Each leg of a 196 g dancing toy joins a hip servo above to a rolling foot below. Datum: ankle axis (along y, rearward) under the hip axis (z up), in mm.
- Hip: 21-tooth spline, 4.8 diameter, z 30 to 33; the servo's face is at z 33. M2 screw from below, head 4.
- Foot: housing y ±16.4, swinging 25.1 about the axis; a wider flange, its top 8 below the axis, runs under both arms and tilts at most 35°. The foot enters from below. Rear stub 6.6 diameter, to y 18.9.
- Front hub: nose 8.4; flange 12.6 from y −18.6 to −20.3, with two opposite keyways 2.1 wide from radius 4.8.
- Ankle lead, 2.5 wide with a 5.6 × 3.2 plug: from the stub up the rear arm, out on top at y 13.5.
- Covers front and rear: 12 wide, 13 round the axis, top z 27.5, seated at y ±21; the rear one's cap closes the bearing under the stub. Pins 1.5 × 2 at x ±3.8, z 8.8 and 22.5; two hooks 2.2 wide at x ±3.6, under z 27.5.
- 0.10 N m at either joint.
- 120,000 a year.

One piece carries both joints, so no seam crosses the bridge. It is ABS, moulded with a slide for each arm's channel.

The gap is 33.6 mm at the axis and the bridge starts at z 26, which clears the housing's 25.1 mm swing. The arms' tips, 7.5 mm round the axis, clear the flange by 0.5 mm. The arms are 5.7 mm thick but hollowed from outside to leave a 1.8 mm inner wall. That channel holds the hub in front and the lead behind.

The bridge has a splined boss 8 mm across in a ribbed pocket, which avoids a thick lump. The splined hole is 2.5 mm deep with its lead-in, and a 2 mm web under it takes the screw. Two keys, 2 mm wide, take the hub's drive. At 0.10 N m each takes about 100/(2 × 5.6) = 9 N.

The rear arm is slotted from below so the stub can slide in, with a 4.2 mm notch for the lead that follows. A passage as wide lets the plug through on edge to the bridge's window. The pins press into hexagon holes, 1.42 mm across flats, and crush only the flats.

The model, in CadQuery:

```python
"""Leg fork."""

import math
import cadquery as cq

SIDES = (-1, 1)  # both ways from the middle, along x or y
DRAFT = 0.5  # ribs, bosses and pockets
RIB = 1.2
PLAY = 0.1  # a side, between mouldings
FREE = 0.15  # a side in a bearing, and behind a barb
LEAD_IN = 0.3
SCREW_HOLE = 2.2
HEAD_ROOM_D = 4.4  # counterbore for a 2 mm pan head
LEG = 33  # ankle axis to the hip servo's face
SPLINE_D, SPLINE_ROOT, SPLINE_TEETH, SPLINE_H = 4.8, 4.4, 21, 3  # standard micro servo spline, 21 teeth
SPLINE_PLAY = 0.04
SHAFT_WEB = 2
LEG_W, FORK_OUT, FORK_IN, LEG_TOP, BRIDGE_Z = 15, 22.5, 16.8, LEG - 0.5, 26
SHOULDER_R, CROTCH_R, LEG_EDGE_R = 8, 3, 0.6
COVER_W, COVER_D, COVER_TOP, COVER_SEAT, CHANNEL_FLOOR = 12, 13, 27.5, 21, 18.6
PIN_D, PIN_GRIP, PIN_L, PIN_BOSS, PIN_X, PIN_ZS = 1.5, 0.08, 2, 3.4, 3.8, (8.8, 22.5)  # the pins crush the flats of hexagon holes
PASSAGE_W, PASSAGE_Z = 4.2, 21  # from the channel into the bridge; the lead's plug goes through on edge
LATCH_X = 3.6
LATCH_W = 2.2
LATCH_ROOM_Z = COVER_TOP - 1.9
POCKET_X, POCKET_Y, WINDOW_YS, BRIDGE_FLOOR, HIP_BOSS_D = 5.3, 7.5, (9, 16.3), 1.6, 8
HUB_D = 8.4
HUB_KEY_W = 2
HUB_KEY_L = 2
HUB_KEY_R = 4.9
STUB_D = 6.6
STUB_END = 18.9
LEAD_NOTCH = 4.2  # in the rear arm's tip, under the cover: the lead has 2.1 behind the stub as the foot slides in


def slope(height, angle=DRAFT):
    """What a wall of that height loses to its draft."""
    return height * math.tan(math.radians(angle))


def about(middle, size):
    return middle - size / 2, middle + size / 2


def sided(side, span):
    return side * span[0], side * span[1]


def block(xs, ys, zs):
    """A box between two x, two y and two z."""
    spans = (xs, ys, zs)
    return cq.Workplane("XY").box(*[abs(b - a) for a, b in spans]).translate(tuple((a + b) / 2 for a, b in spans))


def pocket(ys, depth):
    """A drafted pocket with rounded corners, down from the top of the leg."""
    return (
        cq.Workplane("YX", origin=(0, sum(ys) / 2, LEG_TOP))
        .sketch()
        .rect(abs(ys[1] - ys[0]), 2 * POCKET_X)
        .vertices()
        .fillet(0.5)
        .finalize()
        .extrude(depth, taper=DRAFT)
    )


def spline_points(play=0):
    step = 2 * math.pi / SPLINE_TEETH
    tooth = ((SPLINE_ROOT, -0.35), (SPLINE_D, -0.15), (SPLINE_D, 0.15), (SPLINE_ROOT, 0.35))
    return [
        ((d / 2 + play) * math.cos(step * (k + part)), (d / 2 + play) * math.sin(step * (k + part)))
        for k in range(SPLINE_TEETH)
        for d, part in tooth
    ]


PINS = [(s * PIN_X, z) for s in SIDES for z in PIN_ZS]


def leg_skin():
    heel_x = LEG_W / 2 * math.cos(math.radians(DRAFT))
    heel_z = LEG_W / 2 * math.sin(math.radians(DRAFT))
    top = heel_x - slope(LEG_TOP - heel_z)
    return (
        cq.Workplane("XZ", origin=(0, FORK_OUT, 0))
        .moveTo(heel_x, heel_z)
        .lineTo(top, LEG_TOP)
        .lineTo(-top, LEG_TOP)
        .lineTo(-heel_x, heel_z)
        .threePointArc((0, -LEG_W / 2), (heel_x, heel_z))
        .close()
        .extrude(2 * FORK_OUT)
        .edges("|X").edges(">Z").fillet(SHOULDER_R)
        .edges("|Y").edges(">Z").fillet(LEG_EDGE_R)
    )


def fork_gap():
    low = -LEG_W / 2 - 1
    wide, narrow = FORK_IN - slope(low), FORK_IN - slope(BRIDGE_Z)
    return (
        cq.Workplane("YZ", origin=(-LEG_W, 0, 0))
        .polyline([(-wide, low), (wide, low), (narrow, BRIDGE_Z), (-narrow, BRIDGE_Z)])
        .close()
        .extrude(2 * LEG_W)
        .edges("|X").edges(">Z").fillet(CROTCH_R)
    )


def cover_outline(y, inset=0):
    """A disc and a rounded rectangle in one outline."""
    disc_r, half, top, r = COVER_D / 2 - inset, COVER_W / 2 - inset, COVER_TOP - inset, 0.6 - inset
    neck = math.sqrt(disc_r**2 - half**2)
    return (
        cq.Workplane("ZX", origin=(0, y, 0))
        .moveTo(neck, -half)
        .lineTo(top - r, -half)
        .tangentArcPoint((top, -half + r), relative=False)
        .lineTo(top, half - r)
        .tangentArcPoint((top - r, half), relative=False)
        .lineTo(neck, half)
        .threePointArc((-disc_r, 0), (neck, -half))
        .close()
        .val()
    )


def channel():
    """The hollow of the front arm, with its ribs and pin bosses, and the passage into the bridge."""
    rib_ys = (-COVER_SEAT, -CHANNEL_FLOOR)
    outlines = [cover_outline(-FORK_OUT), cover_outline(-CHANNEL_FLOOR, slope(FORK_OUT - CHANNEL_FLOOR))]
    hollow = cq.Workplane(obj=cq.Solid.makeLoft(outlines, True))
    for side in SIDES:
        hollow = hollow.cut(block(about(side * PIN_X, 1), rib_ys, (PIN_ZS[0], LATCH_ROOM_Z)))
        for z in PIN_ZS:
            hollow = hollow.cut(block(sided(side, (PIN_X, COVER_W / 2 + 1)), rib_ys, about(z, PIN_BOSS - 1)))
    bosses = (
        cq.Workplane("XZ", origin=(0, -CHANNEL_FLOOR, 0))
        .pushPoints(PINS)
        .circle(PIN_BOSS / 2)
        .extrude(COVER_SEAT - CHANNEL_FLOOR)
    )
    pin_holes = (
        cq.Workplane("XZ", origin=(0, -COVER_SEAT, 0))
        .pushPoints(PINS)
        .polygon(6, (PIN_D - PIN_GRIP) / math.cos(math.pi / 6))
        .extrude(-PIN_L - 0.3)
    )
    hollow = hollow.cut(bosses).union(pin_holes)
    for wide, low in ((PASSAGE_W, PASSAGE_Z), (2 * (LATCH_X + FREE) + LATCH_W, LATCH_ROOM_Z)):
        hollow = hollow.union(block(about(0, wide), (-CHANNEL_FLOOR, 0.5 - WINDOW_YS[1]), (low, COVER_TOP - PLAY / 2)))
    return hollow


def stub_slot():
    """The foot's stub slides up this slot of the rear arm, into its bearing; the lead follows it through the notch."""
    d = STUB_D + 2 * FREE
    return (
        cq.Workplane("XZ", origin=(0, STUB_END + 2 * PLAY, 0))
        .moveTo(-d / 2, 0)
        .lineTo(-d / 2 - LEAD_IN, -LEG_W)
        .lineTo(d / 2 + LEAD_IN, -LEG_W)
        .lineTo(d / 2, 0)
        .threePointArc((0, d / 2), (-d / 2, 0))
        .close()
        .extrude(STUB_END - FORK_IN + 1)
        .union(block(about(0, LEAD_NOTCH), (STUB_END, COVER_SEAT), (-LEG_W, -d / 2)))
    )


def hip_screw_room():
    return (
        cq.Workplane("XY", origin=(0, 0, BRIDGE_Z))
        .circle(HEAD_ROOM_D / 2)
        .extrude(LEG - SPLINE_H - SHAFT_WEB - BRIDGE_Z)
    )


floor = BRIDGE_Z + BRIDGE_FLOOR
hollow = channel()
fork = leg_skin().cut(fork_gap()).cut(hollow).cut(hollow.rotate((0, 0, 0), (0, 0, 1), 180))
fork = fork.cut(
    cq.Workplane("ZX", origin=(0, -CHANNEL_FLOOR, 0)).circle(HUB_D / 2 + PLAY).extrude(CHANNEL_FLOOR - FORK_IN + 0.2)
)
for side in SIDES:
    key = block(
        sided(side, (HUB_KEY_R, COVER_D / 2 + 0.2)),
        (-CHANNEL_FLOOR - HUB_KEY_L, -CHANNEL_FLOOR),
        about(0, HUB_KEY_W),
    )
    fork = fork.union(key.edges("|X").edges("<Y").chamfer(LEAD_IN))  # keys for the hub
    fork = fork.cut(pocket(sided(side, WINDOW_YS), LEG_TOP - BRIDGE_Z + CROTCH_R))
fork = fork.cut(stub_slot())
fork = fork.cut(pocket((-POCKET_Y, POCKET_Y), LEG_TOP - floor))

bridge = cq.Workplane("XY", origin=(0, 0, floor))
fork = fork.union(bridge.circle(HIP_BOSS_D / 2).extrude(LEG_TOP - floor, taper=DRAFT))
for x_size, y_size in ((2 * POCKET_X + 1, RIB), (RIB, 2 * POCKET_Y + 1)):
    fork = fork.union(bridge.rect(x_size, y_size).extrude(LEG_TOP - floor - 0.5, taper=DRAFT))

hip = cq.Workplane("YX", origin=(0, 0, LEG_TOP))
fork = fork.cut(hip.polyline(spline_points(SPLINE_PLAY)).close().extrude(LEG_TOP - LEG + SPLINE_H))
fork = fork.cut(hip.circle(SPLINE_D / 2 + LEAD_IN).extrude(2 * LEAD_IN, taper=45))
fork = fork.cut(hip.circle(SCREW_HOLE / 2).extrude(LEG_TOP - BRIDGE_Z))
fork = fork.cut(hip_screw_room())

result = fork
```
